Cables must cross a robot from one side shelf to the other at two places, and one design should serve both. Datum: turntable axis, y rearward, mm.
- The shelves' flanges are level and begin at x = ±155. M4 threads at x = ±163, y = 148 for the rear place and y = −260 for the front one.
- At the rear, a disc of radius 147 turns at this part's height, and a battery's face stands at y = 176.
- A cover lies 21 above the flanges; cables up to 7 thick run on top.
- Load: about 10 N of cables, tied down at any point.
- Yearly need: 500.

The rear place sets the shape, since only 29 mm lies between the turning disc and the battery. A flat strip 24 wide fits from y = 150 to 174, with 3 mm to the disc and 2 mm to the battery.

The threads lie just outside that band. So the strip gets a small lobe at each end, and the screw heads take less than 2 mm of its width. The cables keep the rest. The ties go round the whole strip and need no holes.

At 2 mm thick, 10 N in the middle of the 310 mm span bends it by 10 × 310³ / (48 × 210,000 × 16) = 1.8 mm, which cables don't mind. It also leaves 19 mm under the cover. The piece is laser-cut without a bend; turned by 180°, it fits the front place.

The part in build123d (millimetres):

```python
"""Cable bar, as it lies at the rear place: y = 0 is the strip's front edge, 150 behind the turntable axis, and z = 0 is the top of the flanges."""

import math
from build123d import *

SIDES = (-1, 1)
CLEAR = {3: 3.4, 4: 4.5, 5: 5.5, 6: 6.6, 8: 9.0}  # ISO 273 medium
BAR_W = 24
BAR_T = 2
BAR_SCREW = (163, -2)


def both_sides(points):
    return [(s * x, y) for x, y in points for s in SIDES]


def rounded_polygon(points):
    """A face through corners (x, y) or (x, y, radius)."""
    edges, ends = [], []
    for before, here, after in zip(points[-1:] + points[:-1], points, points[1:] + points[:1]):
        p = Vector(here[:2])
        if len(here) < 3 or not here[2]:
            ends.append((p, p))
            continue
        a, b = (Vector(before[:2]) - p).normalized(), (Vector(after[:2]) - p).normalized()
        half = math.radians(a.get_angle(b)) / 2
        reach = here[2] / math.tan(half)
        ends.append((p + a * reach, p + b * reach))
        edges.append(Edge.make_three_point_arc(ends[-1][0], p + (a + b).normalized() * here[2] * (1 / math.sin(half) - 1), ends[-1][1]))
    edges += [Edge.make_line(a[1], b[0]) for a, b in zip(ends, ends[1:] + ends[:1]) if (a[1] - b[0]).length > 1e-6]
    face = Face(Wire(edges))
    return face if face.normal_at().Z > 0 else -face


def mirrored(half):
    """A whole outline from its half on +x."""
    return half + [(-p[0], *p[1:]) for p in reversed(half) if p[0]]


def flat(outline, thickness, holes=(), windows=()):
    """A plate on z = 0; holes as (diameter, places)."""
    with BuildPart() as plate:
        with BuildSketch():
            add(outline)
            for d, places in holes:
                with Locations(list(places)):
                    Circle(d / 2, mode=Mode.SUBTRACT)
            for window in windows:
                add(window, mode=Mode.SUBTRACT)
        extrude(amount=thickness, dir=(0, 0, 1))
    return plate.part


x, y = BAR_SCREW
outline = rounded_polygon(mirrored([(x - 20, 0, 6), (x - 9, y - 8, 4), (x + 9, y - 8, 4), (x + 9, BAR_W, 4)]))

result = flat(outline, BAR_T, [(CLEAR[4], both_sides([BAR_SCREW]))])
```
